This piece holds a tilting camera head and turns it about the camera's long axis. Datum: where both axes cross; x is the tilt axis, y runs rearward.

- Head: 60 mm wide, 88.9 mm ball, on two trunnions. Each has a 10 × 15 × 3 bearing ending at x ±35.5 and a 9.5 × 1 O-ring inside it.
- Tilt stop: 3 mm pin on the +x side only, at y −12.7, z 12.7; it runs in a slot in the head.
- Tilt motor: 12 mm, 34 long, across at y 58.9, with its face at x 35.5. Its belt on that side and, opposite, a cable coil lie outside x ±35.5 under sealed covers.
- Cover screws, M2.5, at y/z: −20/0, 3/±18, 47/±19.5, 63/±17.5.
- Barrel: face at y 79.5; bearings of 25 mm bore at y 87.5–94.5 and 101–108; 28 mm seal sleeve ahead.
- Gear, y 108–117, on a clutch of 22 mm bore, y 109–116; wires pass through the centre.
- Index magnet 3 × 2, at y 120, z 8.
- Threads for accessories, M3: four round the outside at y 68, 52° above and below the x axis; two behind the head, facing forward, at x ±18, z −31.
- 50 m of water; pan torque 1.5 N m. 60 a year.

Bearings, seal and head must share one axis, so fork and shaft are one piece of 6061, turned together and then slotted and faced on the mill.

- The slot is 61 mm wide, 0.5 mm clear on each side of the head. Its floor at y 47 has 10 mm corners.
- The cheeks are 5 mm thick: 3 mm for the bearing and the rest for the O-ring and its lip. Water in the slot presses them toward the dry pockets, which are 23 mm wide. Even a strip of only the 2 mm that the bearing seat leaves would bear 0.75 × 0.49 × (23.2/2)² = 49 MPa.
- Outer flats at x ±35.5 carry the covers' seal grooves.
- The motor slides into a 12 mm cross bore. A 10 mm bore down the shaft meets it and brings the wires.
- The shaft steps from 25 to 22 mm, with a retaining-ring groove behind the gear.

Water pushes the fork back with 0.49 × 616 = 300 N. The shoulder at y 79 passes this through the seal sleeve to the front bearing.

CAD program (FreeCAD, mm):

```python
"""Fork."""

import math
import FreeCAD as App
import Part
from FreeCAD import Vector

PITCH = {2: 0.4, 2.5: 0.45, 3: 0.5, 4: 0.7, 5: 0.8, 6: 1, 8: 1.25, 10: 1.5, 12: 1.75}
CLEARANCE = {2: 2.4, 2.5: 2.9, 3: 3.4, 4: 4.5, 5: 5.5, 6: 6.6, 8: 9}
SINK = 2.24  # ISO 10642: head across, in diameters
LEAD_IN = 0.5
PLAY = 0.05
K6 = 0.008
GROOVE_W = 2.15
GROOVE_H = 1.15
GROOVE_OFF = 2.25  # middle of a face groove from the opening that it surrounds
BEARINGS = {"3000": (10, 26, 12), "6000": (10, 26, 8), "6001": (12, 28, 8), "6002": (15, 32, 9), "6700": (10, 15, 3), "6805": (25, 37, 7), "6902": (15, 28, 7), "698": (8, 19, 6)}
BALL_R = 44.45
CHEEK_X = 30.5
COVER_SEAM = 35.5
TILT_STOP = (18, 135)
TILT_STOP_D = 3
FORK_BASE, CHEEK_END, PAN_SEAM, TILT_MOTOR_Y = 47, 73, 79, 58.9
CHEEK_SCREWS = [(-20, 0), (3, -18), (3, 18), (47, -19.5), (47, 19.5), (63, -17.5), (63, 17.5)]
BAND_SCREW_Y, BAND_SCREW_TURN, FLOOR_HOLES = 68, 52, [(-18, -31), (18, -31)]
BARREL_WALL = 108
PAN_SHAFT_D = 22
INDEX_R = 8
INDEX_MAGNET = (3, 2)
PAN_RING_Y, PAN_SHAFT_END = 117, 120
X, Y, Z = Vector(1, 0, 0), Vector(0, 1, 0), Vector(0, 0, 1)


def polar(r, degrees):
    return r * math.cos(math.radians(degrees)), r * math.sin(math.radians(degrees))


def ring_of(r, count, start=0):
    return [polar(r, start + k * 360 / count) for k in range(count)]


def cutter(*profile):
    """Revolves an outline of (radius, depth) about z."""
    corners = [(0, profile[0][1]), *profile]
    if profile[-1][0]:
        corners.append((0, profile[-1][1]))
    corners.append(corners[0])
    face = Part.Face(Part.makePolygon([Vector(r, 0, depth) for r, depth in corners]))
    return face.revolve(Vector(0, 0, 0), Z, 360)


def sunk(shape, points, way, *profile):
    """Cuts a hole of (radius, depth) steps at each point, going in along way."""
    for point in points:
        tool = cutter(*profile)
        tool.Placement = App.Placement(Vector(*point), App.Rotation(Z, way))
        shape = shape.cut(tool)
    return shape


def point_of(d):
    return d / 2 * math.tan(math.radians(20))


def drilled(shape, points, way, d, depth):
    return sunk(shape, points, way, (d / 2, 0), (d / 2, depth), (0, depth + point_of(d)))


def tapped(shape, points, way, d, depth):
    """A blind thread; the tap drill goes two pitches deeper."""
    pitch = PITCH[d]
    core, end = round(d - pitch + 0.01, 1), depth + 2 * pitch
    return sunk(shape, points, way, (d / 2, 0), (d / 2, depth), (core / 2, depth), (core / 2, end), (0, end + point_of(core)))


def countersunk(shape, points, way, d, length, below=0.1):
    r, hole = SINK * d / 2 + below, CLEARANCE[d] / 2
    # the cone starts 1 mm outside the surface
    return sunk(shape, points, way, (r + 1, -1), (hole, r - hole), (hole, length))


def belt_room(x, depth, grow=0):
    """A band round the two belt wheels, extruded from x by depth."""
    r, s = 11.6 + grow, 7 + grow
    turn = math.acos((r - s) / TILT_MOTOR_Y)
    c, h = math.cos(turn), math.sin(turn)
    a, b = Vector(x, r * c, -r * h), Vector(x, TILT_MOTOR_Y + s * c, -s * h)
    d, e = Vector(x, TILT_MOTOR_Y + s * c, s * h), Vector(x, r * c, r * h)
    wire = Part.Wire([
        Part.LineSegment(a, b).toShape(),
        Part.Arc(b, Vector(x, TILT_MOTOR_Y + s, 0), d).toShape(),
        Part.LineSegment(d, e).toShape(),
        Part.Arc(e, Vector(x, -r, 0), a).toShape(),
    ])
    return Part.Face(wire).extrude(Vector(depth, 0, 0))


def seal_groove(face, inward):
    """A face groove for an O-ring round the belt room."""
    depth = inward * GROOVE_H
    return belt_room(face, depth, GROOVE_OFF + GROOVE_W / 2).cut(belt_room(face, depth, GROOVE_OFF - GROOVE_W / 2))


def fork_blank():
    seat, gear_seat, end = (25 + K6) / 2, PAN_SHAFT_D / 2, PAN_SHAFT_END
    groove = (gear_seat, PAN_RING_Y), (10.5, PAN_RING_Y), (10.5, PAN_RING_Y + 1.3), (gear_seat, PAN_RING_Y + 1.3)  # for DIN 471 22 x 1.2
    corners = [(BALL_R, 0), (BALL_R, PAN_SEAM), (seat, PAN_SEAM), (seat, BARREL_WALL - LEAD_IN), (seat - LEAD_IN, BARREL_WALL),
               (gear_seat, BARREL_WALL), *groove, (gear_seat, end - LEAD_IN), (gear_seat - LEAD_IN, end), (5, end), (5, TILT_MOTOR_Y), (0, TILT_MOTOR_Y - point_of(10)), (0, -BALL_R)]
    points = [Vector(0, y, r) for r, y in corners]
    r, y = polar(BALL_R, -45)
    ball = Part.Arc(points[-1], Vector(0, y, r), points[0]).toShape()
    profile = Part.Wire([ball] + Part.makePolygon(points).Edges)
    return Part.Face(profile).revolve(Vector(0, 0, 0), Y, 360)


def band_screws(r):
    """Places and inward ways of the four screws round the fork's band."""
    return [((x * r, BAND_SCREW_Y, z * r), Vector(-x, 0, -z)) for k in (-1, 1) for x, z in ring_of(1, 2, k * BAND_SCREW_TURN)]


seat = BEARINGS["6700"][1] / 2  # H7: the outer ring slides in as its trunnion is screwed home
fork = fork_blank()

window = Part.makeBox(2 * CHEEK_X, FORK_BASE + 60, 2 * BALL_R + 2, Vector(-CHEEK_X, -60, -BALL_R - 1))
window = window.makeFillet(10, [e for e in window.Edges if e.BoundBox.ZLength > 2 * BALL_R])
fork = fork.cut(window)

for s in (-1, 1):
    depth = BALL_R + 1 - COVER_SEAM
    corner = Vector(COVER_SEAM if s > 0 else -COVER_SEAM - depth, -BALL_R, -BALL_R)
    fork = fork.cut(Part.makeBox(depth, CHEEK_END + BALL_R, 2 * BALL_R, corner))
    inward = Vector(-s, 0, 0)
    fork = sunk(fork, [(s * COVER_SEAM, 0, 0)], inward, (7.8, 0), (seat, 0.3), (seat, 3), (5.8, 3), (5.8, 4.25), (5.1, 4.25), (5.1, 6))  # bearing and O-ring
    fork = fork.cut(seal_groove(s * COVER_SEAM, -s))
    fork = drilled(fork, [(s * COVER_SEAM, y, z) for y, z in CHEEK_SCREWS[:3]], inward, 2.5, COVER_SEAM - CHEEK_X)
    fork = tapped(fork, [(s * COVER_SEAM, y, z) for y, z in CHEEK_SCREWS[3:]], inward, 2.5, 6)

fork = drilled(fork, [(COVER_SEAM, TILT_MOTOR_Y, 0)], -X, 12, 2 * COVER_SEAM)  # the tilt motor
fork = sunk(fork, [(22, PAN_SEAM, 0)], -Y, (2.5, 0), (2.5, 5.6), (2.1, 5.6), (2.1, 7), (1.5, 7), (1.5, PAN_SEAM - TILT_MOTOR_Y))  # its set screw under a sealing plug
fork = drilled(fork, [(COVER_SEAM, *polar(*TILT_STOP))], -X, TILT_STOP_D, COVER_SEAM - CHEEK_X)
fork = drilled(fork, [(0, PAN_SHAFT_END, INDEX_R)], -Y, INDEX_MAGNET[0] + 2 * PLAY, INDEX_MAGNET[1])
fork = tapped(fork, [(x, FORK_BASE, z) for x, z in FLOOR_HOLES], Y, 3, 6)
for point, way in band_screws(BALL_R):
    fork = countersunk(fork, [point], way, 3, 3, 0.2)
    fork = tapped(fork, [point], way, 3, 9.5)

result = fork.removeSplitter()
Part.show(result)
```
